When a carriage overruns, two of these side by side catch it at the end of its track. With the motor braking they see part of the energy. With no braking, the pair must take 49 J and pass on no more than 9 kN. After that they may be thrown away, so a fitter must be able to change them from the front with a hex key.

Each sits on a flat aluminium face with an M3 thread 8.5 mm deep; the two threads are 30 mm apart. The carriage's end is flat, and at the end of its normal stroke it stands 35 mm from that face. Leave at least 15 mm free there. The carriage must not strike metal. Grease and cardboard dust are about. Yearly need: 3200.

A pair that pushes back with 770 N/mm takes 49 J in √(2 × 49,000 / 770) = 11.3 mm and peaks at 8.7 kN. So each bumper needs about 385 N/mm and nearly 12 mm of free squeeze.

I mould it in polyurethane of 95 Shore A, as a thick tube 13 mm across at the nose and 16 mm long. That leaves 19 mm to the carriage. The screw's button head sits at the bottom of a 6.2 mm well on a 2.5 mm floor, 11.8 mm below the nose, so the rubber takes the blow first.

The outside and the well lean by 1 degree, so the part leaves a plain two-part mould. The nose is rounded by 1 mm. The stiffness is an estimate: rubber squeezed this far stiffens, so the peak force has to be tested.

The part in build123d (millimetres):

```python
"""Bumper."""

import math
from build123d import *

CLEAR = {2: 2.4, 3: 3.4, 4: 4.5, 5: 5.5, 6: 6.6}
BUMPER_D = 13
BUMPER_L = 16
BUMPER_BORE = 6.2
BUMPER_FLOOR = 2.5
BUMPER_NOSE_R = 1
DRAFT = 1


def outline(corners):
    """A face through corners (u, v) or (u, v, radius)."""
    with BuildSketch() as face:
        Polygon(*[c[:2] for c in corners], align=None)
        for u, v, *radius in corners:
            if radius:
                fillet(face.vertices().sort_by_distance((u, v, 0))[0], radius[0])
    return face.sketch


def turned(corners):
    """A half section (radius, z), ready to revolve about z."""
    return Plane.XZ * outline(corners)


def bumper_section():
    """Outside and counterbore are both drafted from the parting at the nose."""
    slope = math.tan(math.radians(DRAFT))
    rim, well, hole = BUMPER_D / 2, BUMPER_BORE / 2, CLEAR[3] / 2
    return [(hole, 0), (rim - BUMPER_L * slope, 0), (rim, BUMPER_L, BUMPER_NOSE_R), (well + (BUMPER_L - BUMPER_FLOOR) * slope, BUMPER_L, 0.5),
            (well, BUMPER_FLOOR), (hole + BUMPER_FLOOR * slope, BUMPER_FLOOR)]


with BuildPart() as bumper:
    revolve(turned(bumper_section()), Axis.Z)

result = bumper.part
```
